The rear end of a small air cylinder needs a removable, airtight closure.

Positions are from the cylinder's rear face, in mm:
- Bore 34, from the rear face to a shoulder at 7.2.
- A circlip, 1.5 thick, bears against a groove wall at 2.0, so its front face is at 3.5.
- Beyond the shoulder, on the axis, a bolt head 8.5 across comes back to 7.3.
- The closure slides in past the circlip's groove.

It must hold 0.6 MPa from the front, with the pressure coming and going 60 times a minute, between -10 and 60 °C. The cylinder must keep its full stroke even if the closure is fitted the wrong way round. 2,000 a year.

Pressure pushes the cap onto the circlip with 0.6 × 908 = 545 N, so it needs no fixing of its own. It is a disc turned from 6061-T6 bar and hard anodised.

It is 33.9 mm across and 3.5 mm thick. Between shoulder and circlip there is 3.7 mm, and the 0.2 mm of end play lets the circlip snap fully into its groove.

A groove 2 mm wide with a 31.6 mm root runs round the middle of the edge. A 1.5 mm O-ring there is squeezed by 0.3 mm against the bore. Both rims have a 0.2 mm chamfer.

A relief 11 mm across and 1.5 mm deep gives the bolt's head more room. Turned round, the flat face still stops at 7.2, short of the head. Taking the whole disc as thin as the 2 mm under the relief, bending gives 1.24 × 0.6 × 17²/2² = 54 MPa, well below yield.

The part in CadQuery (millimetres):

```python
"""Rear cap. Origin in its rear face, 3.5 mm in front of the cylinder's; +Z points to the bolt's head."""

import cadquery as cq

SMALL_EDGE = 0.2
CAP_BORE_D = 34
CAP_D, CAP_T = CAP_BORE_D - 0.1, 3.5  # 0.2 of end play lets the circlip seat
CAP_ROOT_D, CAP_RELIEF_D, CAP_RELIEF_DEPTH = 31.6, 11, 1.5
ORING_GROOVE_W = 2

oring_groove = (
    cq.Workplane("XY")
    .workplane(offset=CAP_T / 2)
    .circle(CAP_D)
    .circle(CAP_ROOT_D / 2)
    .extrude(ORING_GROOVE_W / 2, both=True)
)

cap = (
    cq.Workplane("XY")
    .circle(CAP_D / 2)
    .extrude(CAP_T)
    .edges("%CIRCLE")
    .chamfer(SMALL_EDGE)
    .cut(oring_groove)
    .faces(">Z")
    .workplane(origin=(0, 0, CAP_T))
    .hole(CAP_RELIEF_D, CAP_RELIEF_DEPTH)  # clears the bolt's head
)

result = cap
```
